Grippers are changed often on this picking robot. The part designed here is the face they bolt to, at the end of the wrist.

- Tool side: ISO 9409-1-63-4-M6, that is four M6 threads and a 6 mm dowel hole on a 63 mm circle, round a 40 H7 centring bore.
- Robot side: an aluminium boss, 84 mm across and 10 mm thick, with a 46 mm bore right through. It has four M4 threads on a 72 mm circle, turned 25° clockwise from the M6 as seen from the tool, and clearance holes behind the M6 and the dowel.
- Payload 3 kg, its centre of gravity 50 mm off the face: 180 N when lifted, 150 N when swung.
- The threads must outlast many tool changes, and the face is wiped daily.
- As thin and light as that allows, since it rides at the end of the wrist.
- 60 a year.

Repeated tool changes wear out aluminium threads, so the wearing face is a separate stainless 303 ring that can be replaced. It is turned from hollow bar, then drilled, tapped and reamed.

It is 6 mm thick. That gives the M6 one diameter of thread in steel, and since the threads go right through, longer screws can run on into the clearance holes behind. The load is small: 150 N at 50 mm is 7.5 N m, shared by four screws on 63 mm.

At the back, a 3 mm spigot of 45.96 mm centres the ring in the boss. It also lengthens the 40 mm bore to 9 mm, so a tool's pilot has more to sit in.

Four countersunk M4 hold the ring. Their heads lie flush, so the tool seats flat, and stay 1.5 mm inside the 84 mm rim, which matches the boss.

The model, in build123d:

```python
"""Tool flange."""

from build123d import *

CLEARANCE = {3: 3.4, 4: 4.5, 5: 5.5, 6: 6.6, 8: 9}
LEAD_IN = 0.5
SLIP = 0.04
TOOL_D = 84
TOOL_THICK = 6
TOOL_SPIGOT = 46
TOOL_BORE, TOOL_PCD = 40, 63  # ISO 9409-1-63-4-M6
DOWN = (Align.CENTER, Align.CENTER, Align.MAX)


def bolt_circle(d, count, start=0, on=Location()):
    return [on * Rot(0, 0, start + 360 * k / count) * Pos(d / 2, 0, 0) for k in range(count)]


def sunk(places, depth):
    return [place * Pos(0, 0, -depth) for place in places]


def chamfered(profile, edge=LEAD_IN):
    """A turned profile, anticlockwise (r, z), with its square outside corners broken; (r, z, c) has a chamfer of its own."""
    points = []
    for before, (r, z, *own), after in zip(profile[-1:] + profile[:-1], profile, profile[1:] + profile[:1]):
        a, b = (Vector(*p[:2]) - Vector(r, z) for p in (before, after))
        square = r > 0 and b.normalized().cross(a.normalized()).Z > 0.98 and min(a.length, b.length) > 2.2 * edge
        size = own[0] if own else edge * square
        points += [(r + size * v.X / v.length, z + size * v.Y / v.length) for v in (a, b)] if size else [(r, z)]
    return points


def section(profile, edge=LEAD_IN):
    return Face(Wire.make_polygon([(r, 0, z) for r, z in chamfered(profile, edge)]))


def drilled(places, d, depth):
    with Locations(*places):
        Cylinder(d / 2, depth, align=DOWN, mode=Mode.SUBTRACT)


def coned(places, d, depth):
    with Locations(*places):
        Cone(d / 2 - depth, d / 2, depth, align=DOWN, mode=Mode.SUBTRACT)


def threaded(places, d, depth):
    """A thread right through."""
    drilled(places, d, depth)


def reamed(places, d, depth):
    """An H7 hole."""
    drilled(places, d, depth)


def countersunk(places, d, depth):
    drilled(places, CLEARANCE[d], depth)
    coned(places, 2.24 * d, 0.62 * d)


TOOL_SCREWS, TOOL_HOLES, TOOL_DOWEL = bolt_circle(72, 4, 20), bolt_circle(TOOL_PCD, 4, 45), bolt_circle(TOOL_PCD, 1)
TOOL_FLANGE = [(TOOL_BORE / 2, -3), ((TOOL_SPIGOT - SLIP) / 2, -3), ((TOOL_SPIGOT - SLIP) / 2, 0), (TOOL_D / 2, 0), (TOOL_D / 2, TOOL_THICK), (TOOL_BORE / 2, TOOL_THICK)]

with BuildPart() as p:
    revolve(section(TOOL_FLANGE), Axis.Z)
    countersunk(sunk(TOOL_SCREWS, -TOOL_THICK), 4, TOOL_THICK)
    threaded(sunk(TOOL_HOLES, -TOOL_THICK), 6, TOOL_THICK)
    reamed(sunk(TOOL_DOWEL, -TOOL_THICK), 6, TOOL_THICK)

result = p.part
```
